The arm of a small tin toy turns by hand and is held by friction: a coil spring inside the body pulls the arm against the body's side. This part is the pivot that joins arm and spring.

Distances run inward from the arm's bearing face.

- Arm: 0.25 mm steel sheet lying just outside that face, with a 2.3 mm hole.
- Bush fixed in the body: bore 3.1 mm, from 0.3 to 3.2 mm.
- Spring: inside diameter 4.5 mm, outside 5.5 mm. It starts at 1.7 mm and must be held at a length of 3.7 mm, where it pushes with 5.6 N.
- A child may tug the arm with 20 N.
- The arm turns slowly and without oil.
- Needed: 60,000 a year.

Everything here is round and stepped, and the part must be fixed to thin sheet for good. A cold-headed pin in C10C, zinc-plated, suits that: the steel is soft enough to rivet.

The inner head is 7 mm across, so it covers the 5.5 mm spring. Its face lies 5.4 mm from the bearing face, the 1.7 mm where the spring starts plus its 3.7 mm length. A 4.2 mm step, 1 mm long, centres the spring's end. The neck is 3.0 mm and turns in the 3.1 mm bore.

At the arm the neck steps down to a 2.2 mm tail, which goes through the sheet and is riveted to a 2.9 mm head. Under a 20 N tug straight outward the tail sees 20 / 3.8 mm² = 5 MPa. The arm can lift 1.2 mm before the 4.2 mm step meets the bush and stops it.

The model, in CadQuery:

```python
"""Shoulder stud. z = 0 is the arm's bearing face, and inward is -z."""

import cadquery as cq

TIN = 0.25
LAP_PLAY = 0.2
LAP = TIN + LAP_PLAY  # how far the bearing face stands out from the wall that the bush's flange lies behind
STUD_NECK_D, STUD_PILOT_D, STUD_PILOT_L, STUD_HEAD_D, STUD_HEAD_H, STUD_TAIL_D = 3, 4.2, 1, 7, 0.9, 2.2
BUSH_FLANGE_T = 1
FRICTION_FITTED = 3.7
STUD_L = LAP + TIN + BUSH_FLANGE_T + FRICTION_FITTED
HEAD_FLARE, HEAD_H = 0.7, 0.35  # how far a riveted end spreads, and its height


def cylinder(diameter, z, height):
    """A cylinder on the stud's axis, from z upward."""
    return cq.Workplane("XY", origin=(0, 0, z)).circle(diameter / 2).extrude(height)


def rivet_end(diameter, z, riveted):
    """The end of a tail from z upward: upset to a head, or straight with the same metal."""
    head = diameter + HEAD_FLARE
    if riveted:
        return cylinder(head, z, HEAD_H).faces(">Z").edges().fillet(0.2)
    return cylinder(diameter, z, HEAD_H * (head / diameter) ** 2).faces(">Z").edges().chamfer(0.2)


def stud(riveted=True):
    """The head, the spring's pilot, the neck that carries the bush, and the tail."""
    base = -STUD_L - STUD_HEAD_H
    head = cylinder(STUD_HEAD_D, base, STUD_HEAD_H).faces("<Z").edges().fillet(0.4)
    pilot = cylinder(STUD_PILOT_D, -STUD_L, STUD_PILOT_L).faces(">Z").edges().fillet(0.2)
    neck = cylinder(STUD_NECK_D, STUD_PILOT_L - STUD_L, STUD_L - STUD_PILOT_L)
    tail = cylinder(STUD_TAIL_D, 0, TIN)
    return head.union(pilot).union(neck).union(tail).union(rivet_end(STUD_TAIL_D, TIN, riveted))


riveted = True

result = stud(riveted)
```
